Three small blue lamps sit in a row on a circuit board under a dark 2 mm cover strip. We need a piece that brings their light to the strip's surface and closes the holes against dust and spilt water.

The strip has three round holes of 1.7 mm, 3 mm apart in a line, straight through. Take the strip's underside as the datum: its outer face is 2 mm above, the board's top face 3 mm below. The lamps need about half of that space. Nothing loads the piece except a wiping cloth, and the outside should feel flat. The strip is glossy, so a crooked or sunken end will show. Each robot vacuum has two such rows, so we need 600,000 pieces a year.

Three loose pins would be slow to place by hand, so I join them with a bar and fit all three at once. It is a polycarbonate moulding from a polished tool, clear enough for a light path this short.

The pins are 1.6 mm across, which leaves 0.05 mm all round in the holes, and 2 mm long, so they end flush with the strip. They are drawn straight, but polycarbonate wants some draft to leave a polished tool without scuffs. Before the tool is cut, give the pins 0.5°, with 1.6 mm kept at the tip: they grow by less than 0.04 mm in diameter toward the bar, still enter the holes, and the visible ring stays as it is. The bar's sides get the same, narrowing toward the board. The bar is 9 x 3 mm and 1.4 mm thick. It rests against the strip's underside, sets the pins' depth and gives the glue an area. Below it 1.6 mm stay free for the lamps.

The tool parts where bar and pins meet, and the gate is on the bar's side, out of sight. Some light crosses through the bar, so a dark lamp beside a lit one will glow faintly.

CAD program (build123d, mm):

```python
"""Light guide."""

import math
from build123d import *

THIN = 2
DRAFT, RIB_DRAFT = 1, 0.6
LAMP_PITCH = 3
LAMP_D = 1.6


def lean(height, angle=DRAFT):
    return abs(height) * math.tan(math.radians(angle))


def sketch(*path):
    """A closed outline: (x, y) is a corner, (x, y, r) a rounded one, ((x, y), (x, y)) an arc through the first point to the second."""
    is_arc = lambda p: isinstance(p[0], tuple)
    ends = [p[1] if is_arc(p) else p[:2] for p in path]
    edges = [Edge.make_three_point_arc(a, p[0], b) if is_arc(p) else Edge.make_line(a, b) for a, b, p in zip(ends[-1:] + ends, ends, path)]
    face = Face(Wire(edges))
    for x, y, r in (p for p in path if len(p) == 3 and p[2] > 0):
        face = face.fillet_2d(r, [face.vertices().sort_by_distance((x, y, 0))[0]])
    return face if face.normal_at().Z > 0 else Face(Wire([e.reversed() for e in face.outer_wire().order_edges()[::-1]]))


def rect(x0, x1, y0, y1, r=0, grow=0):
    (x0, x1), (y0, y1), r = sorted((x0, x1)), sorted((y0, y1)), r and r + grow
    return sketch((x0 - grow, y0 - grow, r), (x1 + grow, y0 - grow, r), (x1 + grow, y1 + grow, r), (x0 - grow, y1 + grow, r))


def oblong(x, y, length, width, r=0, grow=0):
    return rect(x - length / 2, x + length / 2, y - width / 2, y + width / 2, r, grow)


def prism(face, z0, z1, draft=DRAFT, on=Plane.XY):
    """The sketch, lying at z0, drawn out to z1 and narrowing on its way."""
    if z1 < z0:
        upright = prism(face, -z0, -z1, draft)
        return upright.mirror(Plane.XY).moved(on.location)
    solid = Solid.extrude(face, (0, 0, z1 - z0))
    if draft:
        solid = solid.draft([f for f in solid.faces() if abs(f.normal_at().Z) < 0.5], Plane.XY, draft)
    return solid.moved(on.location * Pos(0, 0, z0))


def pad(faces, z0, z1, draft=DRAFT, on=Plane.XY, mode=Mode.ADD):
    add([prism(face, z0, z1, draft, on) for face in (faces if isinstance(faces, list) else [faces])], mode=mode)


def cone(x, y, d, root, tip, draft=RIB_DRAFT):
    """A round post that is d across at its tip."""
    base = Plane((x, y, root), x_dir=(1, 0, 0), z_dir=(0, 0, tip - root))
    if not draft:
        return Solid.make_cylinder(d / 2, abs(tip - root), base)
    return Solid.make_cone(d / 2 + lean(tip - root, draft), d / 2, abs(tip - root), base)


def bosses(points, d, root, tip, draft=RIB_DRAFT, on=Plane.XY):
    add([cone(x, y, d, root, tip, draft).moved(on.location) for x, y in points])


with BuildPart() as part:
    pad(oblong(0, 0, 3 * LAMP_PITCH, 3, 0.5), -1.4, 0, 0)
    bosses([(k * LAMP_PITCH, 0) for k in (-1, 0, 1)], LAMP_D, 0, THIN, 0)

result = part.part
```
